- Trim for one side of a lamp arm's section, over half its length.
- It lies on the flat face (z = 0) of a 14 mm square steel link. Datum: the link's pivot at x = 0, y = 0. The next cover starts at mid-length, x = 205.
- The link has 5.4 mm holes right through at (85, 1) and (180, 1). In them stand posts from the cover on the opposite face. Their tips are 3 mm below this face, with bores of about 2.6 mm, 10 deep. The lamp's 3.5 mm cord runs past the posts inside the link.
- A second link, its face also at z = 0, swings alongside toward +y. Its pivot circles this one at 31 mm, down to 27° from the x axis. On each link's face a 12 mm spacer stands round the pivot.
- Steel plates at the joint pass 3.5 mm above the face.
- No fastener may show; it is never taken off.
- 80,000 a year.

The cover is a strip of white ABS, 26 mm wide and 197 mm long, moulded with its pegs. Its crown rises from 1.7 mm at the edges to 3.2 mm, which passes under the joint's plates with 0.3 mm to spare.

It reaches past its own link, over the gap to the second one. There the back is relieved by 0.3 to 0.6 mm, so the moving link doesn't scrape. A curved notch 13 mm wide lets the other pivot's spacer come in when the two links close up; the notch stays in sight.

Each peg has two steps. A 4.75 mm root, 2.5 deep, locates the cover in the link's hole. A thinner tip then goes 8 mm into the opposite post and is glued there, so the pair clamps the link and no fastener shows. The cover stops 0.15 mm short of mid-length, which leaves a 0.3 mm seam between equal covers.

The part in OpenSCAD (millimetres):

```openscad
// Peg cover. Half a side of a section. One hand has sockets and the other pegs, which meet inside the cord link.

$fn = 96;

LINK = 14;
LINK_T = 1;
LINK_L = 410;
SPACING = 31;
COVER_EDGES = [-6, 20];
COVER_T = 3.2;
COVER_START = 8;
COVER_BACK = [[LINK / 2 - LINK_T, 0], [LINK / 2 + LINK_T, 0.3], [COVER_EDGES[1], 0.6]]; // clears the second link
PEGS = [85, 180];
PEG_Y = 1; // off the middle, to let the cord pass
PEG_D = 5;
SPACER_D = 12;
SHUT_FOLD = asin(LINK / SPACING); // the links meet

socket = false;
eps = 0.01;

function polar(r, angle) = r * [cos(angle), sin(angle)];

// Points along an arc, without its last one.
function arc(centre, r, from, to, n = 48) =
    [for (i = [0 : n - 1]) centre + polar(r, from + (to - from) * i / n)];

// Drafted bosses or cored holes: d across at the height tip, and wider toward root, which they pass by eps.
module pegs(d, tip, root, draft = 0.6) {
    height = abs(root - tip) + eps;
    for (x = PEGS)
        translate([x, PEG_Y, tip])
            mirror([0, 0, root > tip ? 0 : 1])
                cylinder(h = height, r1 = d / 2, r2 = d / 2 + height * tan(draft));
}

module plate() {
    y0 = COVER_EDGES[0];
    y1 = COVER_EDGES[1];
    edge = 1.7;
    half = (y1 - y0) / 2;
    rise = COVER_T - edge;
    crown_r = (half * half + rise * rise) / (2 * rise);
    crown_a = asin(half / crown_r);

    translate([COVER_START, 0, 0])
        rotate([90, 0, 90])
            linear_extrude(LINK_L / 2 - COVER_START - 0.15)
                polygon(concat(
                    [[y0, edge], [y0, 0]],
                    COVER_BACK,
                    arc([(y0 + y1) / 2, COVER_T - crown_r], crown_r, 90 - crown_a, 90 + crown_a)
                ));
}

// the other link's pivot enters this notch when the two links close up; it lies in sight
module notch() {
    r = (SPACER_D + 1) / 2;
    linear_extrude(COVER_T + 1)
        polygon(concat(
            arc([0, 0], SPACING + r, SHUT_FOLD, 90),
            arc([0, SPACING], r, 90, 270),
            arc([0, 0], SPACING - r, 90, SHUT_FOLD),
            arc(polar(SPACING, SHUT_FOLD), r, SHUT_FOLD + 180, SHUT_FOLD + 360)
        ));
}

module cover() {
    difference() {
        union() {
            difference() {
                plate();
                notch();
            }
            pegs(PEG_D - 0.25, socket ? -11 : -2.5, 0);
            if (!socket)
                pegs(2.35, -11, -2.5);
        }
        if (socket)
            pegs(2.55, -1, -11);
    }
}

if (socket)
    mirror([0, 1, 0]) cover();
else
    cover();
```
